- Fastens a caulking gun's turning cartridge frame to its cast body, and takes the full thrust of 1,500 N as a pull.
- Datum: the body's front face, measured forward.
- The body has an M14 × 1.5 thread, 18 mm deep, on the axis.
- The frame's rear wall is 1.5 mm sheet with a 24.4 mm hole. It lies from 3.5 to 5 mm, is flat inside out to 47 mm across, and must turn freely however hard the bush is tightened.
- Between the body and this wall lie a plastic spacer, 3.15 mm thick with a 24.4 mm hole, and a wave washer with a 27 mm bore. The spacer leaves the wall 0.35 mm of play, and the washer takes it up by pressing the wall forward.
- An 8 mm rod slides through the middle and needs guiding.
- A return spring, 11.6 mm outside and 9.6 mm inside, rests on the rear end at −15 mm.
- The rod's push disc parks against the front; a nut behind it, 13 mm across flats and 4 mm high, must not hold it off.
- Tightened from the front, with thread locker, as the frame turns on the bush and could unscrew it.
- 100,000 a year.

One headed piece can be screw, bearing and rod guide. I cold head it in C10C steel, roll the thread and zinc plate it, which wastes little metal at this volume.

A 24 mm shoulder, 5 mm long, tightens on the body's face, so the flange stops level with the sheet's inner face and never clamps it. The flange is 44 × 2.5 mm. It stays on the flat of the wall and supports it close to its edge, which keeps the bending in the thin sheet low.

The 15 mm threaded stem ends where the spring needs its seat. At the thread's root, 12.2 mm across with the 8.2 mm rod bore inside it, the pull gives 1,500/63 = 24 MPa.

A 17 mm hexagonal socket, 4.5 mm deep, takes the key. It also swallows the parked nut, whose 15 mm corners turn freely in it.

The model, in CadQuery:

```python
"""Swivel bush."""

import math

import cadquery as cq

SHEET = 1.5  # the frame's rear wall
NUT_H = 4
GUIDE_D = 8.2
FLANGE_X = -3.5
BUSH_THREAD, BUSH_PITCH, BUSH_REACH, BUSH_SHOULDER = 14, 1.5, 15, 24
BUSH_FLANGE, BUSH_FLANGE_T = 44, 2.5
SOCKET_AF, SOCKET_DEPTH = 17, NUT_H + 0.5  # for a 17 mm hex key; the rod's rear nut parks in it
BUSH_SEAT = SHEET - FLANGE_X
BUSH_TOP = BUSH_SEAT + BUSH_FLANGE_T
BUSH_BLANK = BUSH_THREAD - 0.65 * BUSH_PITCH

socket = (
    cq.Workplane("XY", origin=(0, 0, BUSH_TOP))
    .polygon(6, SOCKET_AF / math.cos(math.pi / 6))
    .extrude(-SOCKET_DEPTH)
)

bush = (
    cq.Workplane("XZ")
    .polyline([
        (0, -BUSH_REACH), (BUSH_THREAD / 2, -BUSH_REACH), (BUSH_THREAD / 2, -BUSH_PITCH), (BUSH_BLANK / 2, -BUSH_PITCH),
        (BUSH_BLANK / 2, 0), (BUSH_SHOULDER / 2, 0), (BUSH_SHOULDER / 2, BUSH_SEAT), (BUSH_FLANGE / 2, BUSH_SEAT),
        (BUSH_FLANGE / 2, BUSH_TOP), (0, BUSH_TOP),
    ])
    .close()
    .revolve(360, (0, 0, 0), (0, 1, 0))
    .edges(cq.selectors.RadiusNthSelector(-1))
    .fillet(0.5)
    .cut(socket)
    .faces(">Z")
    .workplane(origin=(0, 0, 0))
    .hole(GUIDE_D)
)

result = bush
```
